Please design the plate that closes a shaft's rear bearing and carries the encoder's read head. Coordinates are from the shaft's axis, x across and z up; depths are from the face it bolts to.

That face has a 55 mm bearing seat and six M5 threads evenly spaced on a 33 mm radius, one of them straight above the shaft. A 0.5 mm shim lies on the bearing's outer ring, with its outer side 1.5 mm inside the face. The plate must press on it and take about 0.7 kN of axial load. The shaft is 20 mm in diameter and passes through. A magnetic ring, 40.7 mm across, turns on it from 9 mm behind the face outward.

The read head lies flat on the plate's rear at that same 9 mm, with M3 screws at (±14, 37.65), and reaches up to z = 45.7. A dust cover goes over both, on M3 screws at (±39, -33) and (±39, 47). Indoors; 40 a year.

The outline has to carry the cover's four corner screws, so this is a milled plate, not a turned one. I use 6061-T6, anodised.

It measures 92 x 94 mm, from z = -40 to z = 54, with 7 mm corners. This puts 5.5 mm of plate around each cover screw's hole and room for a cover wall above the read head. At 9 mm thick, its rear face carries the head at the required level.

A 54.97 mm spigot, 1.5 mm long, centres in the bearing seat and presses the shim. Its middle is relieved to 48 mm, so that only the outer ring is loaded. The shaft passes a 21 mm hole with 0.5 mm all round.

The magnetic ring would rub on a flat face, so a recess of 43 mm, 1 mm deep, lies under it. The M5 heads are sunk 5.4 mm. The read head covers the top one and has to come off first.

The model, in CadQuery:

```python
"""Rear cap. Presses the shim on the rear bearing and carries the encoder's read head.
The face it bolts to lies at y = 61, and its rear looks toward +y."""

import math
import cadquery as cq


def polar(r, angle):
    return r * math.cos(math.radians(angle)), r * math.sin(math.radians(angle))


def ring(r, count, first=0):
    return [polar(r, first + 360 * k / count) for k in range(count)]


def pairs(*points):
    """Each point and its mirror image in the first coordinate."""
    return [(side * u, v) for u, v in points for side in (-1, 1)]


CLEAR = {3: 3.4, 4: 4.5, 5: 5.5, 6: 6.6, 8: 9}
COUNTERBORE = {3: 6.5, 4: 8, 5: 10, 6: 11, 8: 14.5}
HEAD = {3: 5.5, 4: 7, 5: 8.5, 6: 10, 8: 13}
SINK = {d: d + 0.4 for d in HEAD}  # depth of a counterbore
PLAY = 0.03  # comes off a spigot's diameter
SMALL_RING = (40.7, 15, 27)
RING_GAP = 0.3
RING_RECESS = (43, 1)
READER_SCREW_AT = 17
READER_SCREW_GAP = 28
ROLL_BEARING, ROLL_SHIM = (30, 55, 13), (45, 55, 0.5)  # 7006, and DIN 988 chosen to set the preload
BEARING_CAP_T = 9
BEARING_CAP_SCREWS = ring(33, 6, 30)
REAR_Y1 = 61
REAR_CAP = (92, -40, 54)
REAR_COVER_SCREWS = pairs((39, -33), (39, 47))
REAR_FACE = REAR_Y1 + BEARING_CAP_T


def reader_screws(rim):
    """Across and along the radius."""
    return pairs((READER_SCREW_GAP / 2, rim[0] / 2 + RING_GAP + READER_SCREW_AT))


width, z0, z1 = REAR_CAP
spigot, nose = (ROLL_BEARING[1] - PLAY) / 2, 2 - ROLL_SHIM[2]
rear = cq.Workplane(cq.Plane(origin=(0, REAR_FACE, 0), xDir=(-1, 0, 0), normal=(0, 1, 0)))

cap = (
    cq.Workplane("XZ", origin=(0, REAR_FACE, 0))
    .center(0, (z0 + z1) / 2)
    .rect(width, z1 - z0)
    .extrude(BEARING_CAP_T)
    .edges("|Y")
    .fillet(7)
)
cap = cap.union(
    cq.Workplane("XZ", origin=(0, REAR_Y1, 0)).circle(spigot).circle(48 / 2).extrude(nose)
)
cap = (
    cap.copyWorkplane(rear)
    .pushPoints([(0, 0)])
    .cboreHole(21, *RING_RECESS)  # the encoder ring turns clear of it
    .copyWorkplane(rear)
    .pushPoints(BEARING_CAP_SCREWS)
    .cboreHole(CLEAR[5], COUNTERBORE[5], SINK[5])
    .copyWorkplane(rear)
    .pushPoints(reader_screws(SMALL_RING) + REAR_COVER_SCREWS)
    .hole(3)  # M3
)

result = cap
```
